A robot's inner frame has four leaning aluminium tubes. This part ends each tube at the bottom and ties it to the deck.

Datum: the corner castor's axis, on top of the deck; x and y point outward to the robot's two sides.
- Tube: 20 x 20 x 2 mm, turned 45 degrees. Its axis meets the part's top at (13, 13) and leans 12.2 degrees toward the robot's middle. The joint is permanent and closes the tube.
- Two threaded M6 posts stand under the 3 mm deck, at (24, -24) and (-24, 24); M6 x 20 screws come from above.
- The deck ends 37 mm out in x and y, with a 30 mm corner radius.
- The four are joined to the frame before it is set on the deck, so expect some distortion.
- Load: about 100 N up or down, from a shove at the robot's head.
- 120 a year.

The tube is aluminium and the joint permanent, so the foot is a weldable 5052 plate, laser-cut from 5 mm sheet. It is 68 mm square, which takes in both screws and leaves room for a weld round the tube.

The outer corner has a 24 mm radius, because an 8 mm one like the others would stick out past the deck's rounded corner.

Welding pulls the frame about, so the screw holes are 7.5 mm instead of 6.6. A 6 mm hole under the tube lets hot gas out while it is welded.

The tube stands 18 mm off the line between the screws. An upward 100 N bends the plate there with 1.8 N m, about 6 MPa over what the holes leave. The M6 x 20 screws reach 12 mm into the posts.

The model, in FreeCAD:

```python
"""Frame foot."""

import math
import FreeCAD as App
import Part
from FreeCAD import Vector

PLATE = 3
THICK = 5
WELDED_CLEAR = {5: 9, 6: 7.5}  # screw holes in welded parts, by thread
SKIRT_Z, SHELL_TOP = 35, 1138
SHELL_W = 560
SHELL_TOP_W = 222
TAPER = (SHELL_W - SHELL_TOP_W) / 2 / (SHELL_TOP - SKIRT_Z)
DECK_Z = 190
DECK_TOP = DECK_Z + PLATE
CASTOR_AT = 210
CASTOR_HOLES = 48
TUBE_INSET = 32
FOOT_W = 68  # each foot stands over a castor, on two posts
FOOT_TOP = DECK_TOP + THICK


def half_width(z):
    """Half the shell's width at that height."""
    return SHELL_W / 2 - TAPER * (z - SKIRT_Z)


FOOT_HOLES = [(way * CASTOR_HOLES / 2, -way * CASTOR_HOLES / 2) for way in (1, -1)]
UPRIGHT_FOOT = (half_width(FOOT_TOP) - TUBE_INSET) * math.sqrt(2)


def holes(points, d):
    """Round holes through the plate, as cylinders to cut."""
    return [Part.makeCylinder(d / 2, THICK + 2, Vector(x, y, -1)) for x, y in points]


def is_outer(edge):
    """Whether the edge stands at the corner towards +x and +y."""
    return edge.CenterOfMass.x + edge.CenterOfMass.y > FOOT_W - 0.01


foot = Part.makeBox(FOOT_W, FOOT_W, THICK, Vector(-FOOT_W / 2, -FOOT_W / 2, 0))
corners = [e for e in foot.Edges if abs(e.CenterOfMass.z - THICK / 2) < 0.01]
foot = foot.makeFillet(8, [e for e in corners if not is_outer(e)])
foot = foot.makeFillet(
    24, [e for e in foot.Edges if abs(e.CenterOfMass.z - THICK / 2) < 0.01 and is_outer(e)]
)
foot = foot.cut(holes(FOOT_HOLES, WELDED_CLEAR[6]))
foot = foot.cut(holes([(UPRIGHT_FOOT / math.sqrt(2) - CASTOR_AT,) * 2], 6))  # vents the tube

result = foot
Part.show(result)
```
